A one-motor toy steers by reversing: forward, both wheels drive; backward, the left one must be let go. The part wanted sits on the axle's left end, inside the left wheel, and makes that difference.

Sizes run outward from the floor of the wheel's cup.

- The cup is 2 mm deep and has 12 saw teeth round its inside, between radii of 5.5 and 5.95 mm. Seen from outside, the steep faces are driven anticlockwise for forward.
- The axle's knurled end, 1.2 mm in diameter, runs from 0.1 to 2.5 mm. The part must turn with it.
- The wheel runs freely on the axle behind the cup's floor. Nothing else keeps it from sliding off.
- Forward torque: up to 10 mN·m if a child holds the wheel.
- Backward, it slips over the teeth at up to five turns a second, with little drag.
- Dry; one per toy, 100,000 a year.

One moulding can be the spring, the pawls and the wheel's retainer. That calls for a tough, springy plastic that runs dry, so it is PA6.

Two curved arms start from a bar across the hub and reach round to the teeth. There are two, opposite each other, so their side forces cancel. Each takes 10 / 5.7 / 2 = 0.9 N. The steep tooth face pushes the arm outward against the rim, so under load it can't jump out.

In reverse each tip must bend in by about 0.4 mm to pass a tooth. An arm 0.6 mm thick with some 8 mm free strains by 1.5 × 0.6 × 0.4 / 64 = 0.6%, low enough to repeat often.

The hub is 3.6 mm across with a blind 1.15 mm bore, pressed on the knurl until the axle's end meets its floor. This leaves the arms 0.1 mm off the cup's floor, so the wheel is held on but turns freely. The arms are 1.5 mm high, within the cup.

The part in build123d (millimetres):

```python
"""Ratchet. Two sprung pawls that drive the left wheel forward only. z runs outward along the axle; the cup's floor is at z = 1."""

import math
from build123d import *

LEAD_IN = 0.3  # the chamfer at a bore's mouth, unless another is given
BOSS_D = 3.6
WHEEL_Y = 8
AXLE_L = 23
END_D = 1.2
PRESS = 0.05
RATCHET_Z = 1.1
CAP_T = 0.8
CLICK_R = (5.5, 5.95)
LEAF_T = 0.6
LEAF_W = 1.5


def polar(start, length, angle):
    return start[0] + length * math.cos(math.radians(angle)), start[1] + length * math.sin(math.radians(angle))


def rod(d, start, end, draft=0.0):
    """A round bar, d across at its start, that narrows by its draft toward its end."""
    way = Vector(end) - Vector(start)
    plane = Plane(start, z_dir=way)
    if not draft:
        return Solid.make_cylinder(d / 2, way.length, plane)
    return Solid.make_cone(d / 2, d / 2 - way.length * math.tan(math.radians(draft)), way.length, plane)


def post(d, x, y, z0, z1, draft=0.0):
    return rod(d, (x, y, z0), (x, y, z1), draft)


def mouth(d, at, way, chamfer=LEAD_IN):
    """The lead-in of a bore that begins at this point and runs this way."""
    return Solid.make_cone(d / 2 + chamfer, d / 2 - 0.1, chamfer + 0.1, Plane(at, z_dir=way))


def socket(z):
    """A blind bore that is pressed on the axle until its floor meets the axle's end."""
    return [post(END_D - PRESS, 0, 0, z, AXLE_L / 2 - WHEEL_Y), mouth(END_D, (0, 0, z), (0, 0, 1), 0.2)]


arm = [(4.6, -112), (4.95, -55), (CLICK_R[1] - 0.04, -0.6)]  # radius and angle of the outer edge
with BuildPart() as ratchet:
    with BuildSketch(Plane.XY.offset(RATCHET_Z)):
        for turn in (0, 180):
            outer, inner = ([polar((0, 0), r - t, a + turn) for r, a in arm] for t in (0, LEAF_T))
            with BuildLine():
                ThreePointArc(*outer)
                ThreePointArc(*inner)
                Line(outer[0], inner[0])
                Line(outer[2], inner[2])
            make_face()
        Rectangle(2 * arm[0][0] - 0.3, 1.2, rotation=arm[0][1] + 6)
    extrude(amount=LEAF_W)
    add(post(BOSS_D, 0, 0, RATCHET_Z, AXLE_L / 2 - WHEEL_Y + CAP_T))
    add(socket(RATCHET_Z), mode=Mode.SUBTRACT)

result = ratchet.part
```
